- Holds the end of a thin rod on a drone's tilting ring, so that the rod can follow as the ring tilts through 110°.
- It stands in a plastic block with a 4.3 mm through hole, 14.75 mm long, square to the block's top face. It must turn freely there and not come out.
- A 3.2 mm retaining clip to DIN 6799, 0.6 mm thick, is to be used below the block.
- The rod's end is hammered flat: 1 mm thick give or take 0.4, and 4.9 mm wide. It has a 2.1 mm hole, 3 mm from its tip.
- A pin to ISO 8745, 2 x 10 mm, goes through that hole, 11 mm above the block. It is grooved along half its length: 2.15 mm over its grooves at the end, from where they taper out toward its middle.
- The rod must be free to hinge about the pin.
- Load: the rod's own weight and the air on it, a few newtons.
- Rain and vibration outdoors. One per aircraft, 12 a year.

Two motions are needed: a turn about the stem and a hinge at the pin. All of it is round except one slit, so I turn it from 303 stainless bar, which machines well and needs no coating in the rain. The pin's hole is then reamed and the slit milled.

The 4 mm stem turns in the 4.3 mm hole. An 8 mm flange rests on the block, and the clip's groove starts 15.1 mm below it. Less the block's 14.75 mm, that leaves 0.35 mm, and the 0.6 mm clip's play in its 0.65 mm groove adds 0.05 mm. That makes 0.4 mm of end play, so the clip doesn't bind.

An 11 mm ball on a 5 mm neck forms the fork. It takes the whole 10 mm pin and has no corners to snag. The slit is 1.6 mm wide, because the hammered flat can reach 1.4 mm. It goes 4.2 mm below the pin, so the rod's tip, 3 mm beyond its hole, swings clear of the bottom. The pin's grooved half grips in the 2 mm hole in one cheek, and its plain half lies in the other. The grooves run on 0.8 mm into the slit, but there they have tapered to 2.02 mm or less, so the rod's 2.1 mm hole stays free.

The model, in CadQuery:

```python
"""Swivel."""

import cadquery as cq

SWIVEL_BALL, SWIVEL_RISE, SWIVEL_STEM, SWIVEL_GRIP, SWIVEL_SLOT, SWIVEL_PIN = 11, 11, 4, 15, 1.6, 2  # the rod's hammered flat, 1 thick, scatters by 0.4
SWIVEL_NECK, SWIVEL_FLANGE, CLIP_GROOVE = 5, (8, 1.5), (3.2, 0.65)  # DIN 6799 groove

r, groove = SWIVEL_STEM / 2, -SWIVEL_GRIP - 0.1
stem = (
    cq.Workplane("XZ")
    .polyline([
        (0, groove - 2.4), (r - 0.3, groove - 2.4), (r, groove - 2.1), (r, groove - CLIP_GROOVE[1]), (CLIP_GROOVE[0] / 2, groove - CLIP_GROOVE[1]),
        (CLIP_GROOVE[0] / 2, groove), (r, groove), (r, 0), (SWIVEL_FLANGE[0] / 2, 0), (SWIVEL_FLANGE[0] / 2, SWIVEL_FLANGE[1]),
        (SWIVEL_NECK / 2, 2 * SWIVEL_FLANGE[1]), (SWIVEL_NECK / 2, SWIVEL_RISE), (0, SWIVEL_RISE),
    ])
    .close()
    .revolve(360, (0, 0, 0), (0, 1, 0))
)
ball = (
    cq.Workplane("XY")
    .sphere(SWIVEL_BALL / 2)
    .rotate((0, 0, 0), (0, 0, 1), 30)
    .translate((0, 0, SWIVEL_RISE))
)
slot = (
    cq.Workplane("XY", origin=(0, 0, SWIVEL_RISE - 4.2))
    .rect(18, SWIVEL_SLOT)
    .extrude(30 - (SWIVEL_RISE - 4.2))
)
pin = cq.Workplane("XZ", origin=(0, 0, SWIVEL_RISE)).circle(SWIVEL_PIN / 2).extrude(9, both=True)

result = stem.union(ball).cut(slot).cut(pin)
```
